- Job: upper floor of an exhibit's steel pedestal. It carries a seated figure's trunk and closes the frame.
- Datum: middle of the pedestal, x to the back, y to the side.
- Edge: welded inside a ring of tube. The ring's inside is 654 mm wide in x, with 380 mm straights along y and half-round ends.
- Below: six 40 mm square posts, welded on, at (−135, ±130), (205, ±290) and (−225, ±330).
- Above: the trunk's foot, 124 × 170 mm, centred at (−207, 0), with four M10 screws on 92 × 130 mm. They're tightened from above, with no access below.
- Cables rise at the foot's centre through a snap bush for a 25 mm hole.
- A flat acrylic top is taped over the rest.
- Load: about 50 kg, and 75 N m tipping forward.
- Indoors, painted with the frame. Ten a year.

The deck has to weld in all round and give the trunk's screws a thread that nobody can reach from below.

I cut it from S235 plate by laser: it welds to the frame, and outline and holes come in one setting. The outline is 653.6 mm wide, which leaves 0.2 mm to the ring all round for the weld.

Thickness is 6 mm. Take only a strip as wide as the foot, 170 mm, and give it the whole 75 N m: 6 × 75,000 / (170 × 6²) = 74 MPa, well under the steel's 235 MPa.

Four 12.6 mm holes on 92 × 130 mm locate M10 weld nuts from below. The tipping load pulls each of the two rear screws with 75 / 0.092 / 2 = 408 N, which is little for M10. The 25 mm hole in the middle of the four takes the cable bush. Nothing else is cut, so the taped top lies on an unbroken face.

The model, in build123d:

```python
"""Deck, from its underside up. x = 0 lies 195 mm in front of the pedestal's middle."""

from build123d import *

UP = (0, 0, 1)
BACK = (1, 0, 0)
RIGHT = (0, 1, 0)
PEDESTAL_X = 195
PEDESTAL_FLAT = 380
FLOOR_T = 6
DECK_T = 6
RIM_W = 20
RIM_R = 337
TUBE_WALL = 4
WELD_NUT_HOLE = 12.6  # DIN 929 M10
GROMMETS = {"Floor grommet": (12, 9, FLOOR_T), "Deck grommet": (25, 22, DECK_T), "Spine grommet": (20, 17, TUBE_WALL)}  # hole, bore and wall
SPINE_X = -12
SPINE_BOLTS = (92, 130)


def at(origin=(0, 0, 0), along=UP, across=None):
    """A place with its z along one direction and its x along the other."""
    across = across or (BACK if abs(Vector(along).X) < 1e-6 else Vector(RIGHT).cross(Vector(along)))
    return Plane(origin, across, along).location


def corners(width, depth, z=0, x=0, y=0):
    return [(x + i * width / 2, y + j * depth / 2, z) for i in (-1, 1) for j in (-1, 1)]


def boss(diameter, spots, along, length, mode=Mode.ADD):
    with Locations(*[at(spot, along) for spot in spots]):
        Cylinder(diameter / 2, length, align=(Align.CENTER, Align.CENTER, Align.MIN), mode=mode)


def drill(diameter, spots, along, depth):
    boss(diameter, spots, along, depth, Mode.SUBTRACT)


with BuildPart() as deck:
    with BuildSketch(), Locations((PEDESTAL_X, 0)):
        SlotCenterToCenter(PEDESTAL_FLAT, 2 * RIM_R - RIM_W - 0.4, rotation=90)
    extrude(amount=DECK_T)
    drill(WELD_NUT_HOLE, corners(*SPINE_BOLTS, x=SPINE_X), UP, DECK_T)
    drill(GROMMETS["Deck grommet"][0], [(SPINE_X, 0, 0)], UP, DECK_T)

result = deck.part
```
